A hinged belt outfeed of 3 kg swings by hand, 5 degrees up and 45 down, about the same axis as a shaft that turns inside the hinge at up to 1,300 rpm. At each side a bracket 12 mm thick with a 32 mm bore lies flat against a side plate; the plate has a bearing seat of 31.98 mm, 12 deep, whose bottom 9 mm hold a 15 x 32 x 9 ball bearing, and a 19 mm collar on the shaft reaches through to that bearing's inner ring. The outfeed reaches 510 mm from the axis, and a clamping lever at each side holds it only 42 mm from the axis. Sixty hinge pieces a year have to carry the bracket, up to 700 N each with a hand leaning on the tip with 100 N, without touching the collar.

Three millimetres of the bearing's seat are left free, and they line up exactly with the shaft. The hinge is therefore a ring pressed into them, and no second bore has to be placed.

The ring is 15 mm long. Its first 3 mm go into the seat: 2 mm of them, between a chamfer and a short taper, measure 32.04 and grip the 31.98 bore. They also keep the bearing in. The other 12 mm measure 31.95 and run in the bracket's bore with 0.05 mm of play. Both diameters are turned in one chucking, so the hinge stays true to the shaft.

A 27 mm bore passes the 19 mm collar with 4 mm all round and presses on the bearing's outer ring only. This leaves a wall of 2.5 mm. The hand and the outfeed's own weight, some 220 mm out, turn it with 100 x 510 + 30 x 220 = 57,600 N mm. The levers hold that with 57,600 / 42 = 1,370 N, and the hinge takes about as much the other way, 700 N a side. Bronze bears that easily: 700 / (32 x 11.5) = 1.9 MPa. Phosphor bronze runs against the bracket without grease, which would catch paper dust. Chamfers lead the ring into the plate and the bracket onto the ring.

The part in CadQuery (millimetres):

```python
"""Pivot ring."""

import cadquery as cq

BEARING = {6000: (10, 15.1, 26, 8), 6002: (15, 20.4, 32, 9), 3201: (12, 18, 32, 15.9), "6x17": (6, 10, 17, 9)}  # bore, inner ring, outside, width
LEAD = 0.5  # lead-in chamfer
RUN = 0.05  # play of a running fit
TIGHT = 0.04  # by how much the pressed end is larger than 32; in the 31.98 seat that gives 0.06 of interference
INSIDE = 160
SEAT_DEPTH = 12
SEAT_RELIEF = 27
BEARING_Z = INSIDE + SEAT_DEPTH - BEARING[6002][3]
BRACKET_T = 12


def half_section(*corners):
    """The sketch of a round piece, from (diameter, z) corners."""
    return cq.Workplane("XZ").polyline([(d / 2, z) for d, z in corners]).close()


d, seat = BEARING[6002][2], BEARING_Z - INSIDE
ring = half_section(
    (SEAT_RELIEF, seat),
    (d + TIGHT - 2 * LEAD, seat),
    (d + TIGHT, seat - LEAD),
    (d + TIGHT, LEAD),
    (d - RUN, 0),
    (d - RUN, LEAD - BRACKET_T),
    (d - RUN - 2 * LEAD, -BRACKET_T),
    (SEAT_RELIEF, -BRACKET_T),
).revolve(360, (0, 0, 0), (0, 1, 0))

result = ring
```
